Two folding propeller blades each turn on an upright steel sleeve. The sleeves are fixed in a hub below; your part ties their upper ends together.

From the hub's centre, the sleeves stand at x = ±25 mm. Each ends in a shoulder of 7.95 mm diameter with a spigot above it, 5.96 mm in diameter and 2.8 mm high, tapped M4 for a button-head screw. Between them, level with the shoulders, stands a post of 7 x 14 mm with an M3 thread at the centre. Spring washers of 8.2 mm bore press up round each spigot with 140 N.

At 5,670 rpm each spigot pulls outward with about 680 N. The part spins with the propeller, so it must be light and balanced. We need 900 a year, for use in all weather.

The load is a straight pull between two holes, so a flat strip is enough. It is laser cut from 3.04 mm 6061-T6 sheet, tumbled and anodised.

The sleeve holes are cut undersize and then machined to 6 mm, because their spacing sets the blades' balance and a laser edge is too rough for a pilot with 0.04 mm of play. The sheet is thicker than the 2.8 mm spigot, so the M4 head clamps the plate and not the spigot's end. A 3.4 mm hole takes the M3 screw into the post.

The strip is 20 mm wide with round ends. Beside a sleeve hole, 680 N / (14 x 3.04 mm²) gives 16 MPa. There is strength to spare, so four round bites narrow it to 15 mm between centre and ends. They are symmetrical and leave the balance alone.

The model, in OpenSCAD:

```openscad
// Hub plate.

$fn = 96;

CLEAR_3 = 3.4;
HUB_PCD = 23;
BLADE_X = 25;
SLEEVE_SPIGOT = [6, 2.8];
HUB_PLATE_T = 3.04;
HUB_PLATE_W = 20;
HUB_WAIST_R = 5;
pilot = SLEEVE_SPIGOT[0];

module plate() {
    linear_extrude(HUB_PLATE_T)
        difference() {
            hull()
                for (x = [-BLADE_X, BLADE_X])
                    translate([x, 0]) circle(d = HUB_PLATE_W);

            for (x = [-1, 1], y = [-1, 1])
                translate([x * HUB_PCD / 2, y * (HUB_PLATE_W + HUB_WAIST_R) / 2])
                    circle(HUB_WAIST_R);

            circle(d = CLEAR_3);

            for (x = [-BLADE_X, BLADE_X])
                translate([x, 0]) circle(d = pilot);
        }
}

plate();
```
